Behind the rubber wiper at each end of a ball slide's carriage there has to be something stiff that the rubber is bonded to, that spreads the pull of two M2.5 button-head screws and passes on a 148 N push when the carriage meets its end stop; 6,000 a year, greasy but indoors. With heights from the slide's base and distances from its middle, the screws are at ±15 mm, 22.5 up, a 10 mm screw shaft turns at 23 up, and a grease nipple with a 3 mm shank passes at -7.3 mm, 28.6 up. It moves inside a steel channel with its floor at 8 up, 40 mm wide to 19 up, 47.2 mm wide from 20 to 26.3 up, then closing to 42.8 mm, open at the top, and it must also cover seal ends lying out to ±21.3 mm at 24 up.

A flat plate does all of this, so I blank it from 0.5 mm DC01 sheet, with all the holes pierced in the same stroke. At 6,000 a year that soon pays for the die. It is blackened against rust.

The outline follows the channel at a distance of 0.7 mm all round. Steel never touches the rail, and the rubber can reach past the edge to do the wiping. Following the wide part of the channel takes the plate out to 22.9 mm, which covers the seal ends and keeps them from creeping out.

The middle hole is 11.4 mm, 0.7 mm clear of the turning shaft. The screw holes are 2.9 mm and the nipple's is 3.2 mm. The plate lies flat on the carriage's end, so the 148 N only presses it there and 0.5 mm is thick enough. Corners are rounded by 0.4 mm, which spares the die.

The part in CadQuery (millimetres):

```python
"""Wiper backing."""

import math
import cadquery as cq

AXIS_Z = 23
LEDGE_CHAMFER = 0.8
LIP_X, RECESS_X, RECESS_TOP, LEDGE_Z = 21.4, 23.6, 26.3, 20
LAND_X, FLOOR_Z = 20, 8  # raceway lands and floor
CLEAR_M25 = 2.9
CAP_SCREWS = [(side * 15, 22.5) for side in (-1, 1)]
CAP_BORE = 11.4
NIPPLE_AT = (-7.3, 28.6)
BACKING_T = 0.5
WIPER_TOP = 31.2
BACKING_GAP = 0.7
NIPPLE_RECESS = 3.2
BACKING_R = 0.4


def both_sides(half):
    return half + [(-x, z) for x, z in reversed(half)]


def channel_half(gap):
    """The right half of the rail's channel from the floor to the lip, gap inside it."""
    slant = gap * math.tan(math.radians(22.5))
    return [(LAND_X - gap, FLOOR_Z + gap), (LAND_X - gap, LEDGE_Z - LEDGE_CHAMFER + slant), (LAND_X + LEDGE_CHAMFER - slant, LEDGE_Z + gap),
            (RECESS_X - gap, LEDGE_Z + gap), (RECESS_X - gap, RECESS_TOP - slant), (LIP_X - gap, RECESS_TOP + RECESS_X - LIP_X - slant)]


def backing_outline():
    return both_sides(channel_half(BACKING_GAP) + [(LIP_X - BACKING_GAP, WIPER_TOP)])


BACKING_HOLES = [(CAP_BORE, (0, AXIS_Z)), (NIPPLE_RECESS, NIPPLE_AT), *[(CLEAR_M25, at) for at in CAP_SCREWS]]

backing = (
    cq.Workplane("XY")
    .polyline(backing_outline())
    .close()
    .extrude(BACKING_T)
    .edges("|Z")
    .fillet(BACKING_R)
)
for d, at in BACKING_HOLES:
    backing = backing.cut(cq.Workplane("XY").center(*at).circle(d / 2).extrude(BACKING_T))

result = backing
```
